A rover's thin nylon wheel is screwed to a metal hub. The screw heads would sink into the nylon, so something must spread their load on the wheel's inboard face.

- Wheel pad: 3 mm of nylon with a 28.4 mm bore and four 2.9 mm holes on a 35 mm circle.
- Hub on the far side: a flange 42 mm across, 4 mm thick, tapped M2.5. Its 28 mm hat comes through the pad's bore and ends 4 mm inboard of the flange.
- Screws: M2.5 x 8, heads 4.5 mm across and 2.5 mm high.
- Fixed screw heads stand 5 mm inboard of the wheel's face; nothing that turns may touch them.
- The wheel flexes in a fall, with 240 N on it.
- Twelve a year, for vacuum and large changes of temperature.

One flat ring under all four heads does the job. I laser-cut it from 1 mm aluminium 6061, then tumble and anodise it black; at twelve a year a stamping die would not pay.

Alone, a 4.5 mm head over a 2.9 mm hole bears on 9 mm² of nylon. The ring, 42 mm outside and 28.2 mm inside, covers about 180 mm² for each screw, but at 1 mm thick it is too limber to load all of that. Reckoned at 45° through the ring, the head's load spreads to a circle of 6.5 mm, which less the hole is about 27 mm²: three times the bare head's area, so a third of the pressure. Its outside matches the hub's flange, so the nylon is squeezed between equal faces.

The bore clears the 28 mm hat by 0.1 mm a side, which centres the ring. The holes are 2.7 mm.

At 1 mm thick, ring and pad together take 4 mm of the M2.5 x 8 screw and leave 4 mm for the hub's thread. Ring and heads stand 3.5 mm proud of the wheel, 1.5 mm short of the fixed screws.

The part in build123d (millimetres):

```python
"""Clamp ring."""

import math
from build123d import *

CLEAR = {1.6: 1.8, 2: 2.2, 2.5: 2.7, 3: 3.4, 4: 4.3, 5: 5.5}
WHEEL_PCD, WHEEL_SCREWS, WHEEL_SCREW_ANGLE = 35, 4, 25
HUB_D = 42
HAT_D = 28
CLAMP_T = 1


def ring_of(pcd, count, start):
    return [(pcd / 2 * math.cos(a), pcd / 2 * math.sin(a)) for a in (math.radians(start + k * 360 / count) for k in range(count))]


WHEEL_HOLES = ring_of(WHEEL_PCD, WHEEL_SCREWS, WHEEL_SCREW_ANGLE)

with BuildPart() as ring:
    with BuildSketch():
        Circle(HUB_D / 2)
        Circle(HAT_D / 2 + 0.1, mode=Mode.SUBTRACT)
        with Locations(*WHEEL_HOLES):
            Circle(CLEAR[2.5] / 2, mode=Mode.SUBTRACT)
    extrude(amount=CLAMP_T)

result = ring.part
```
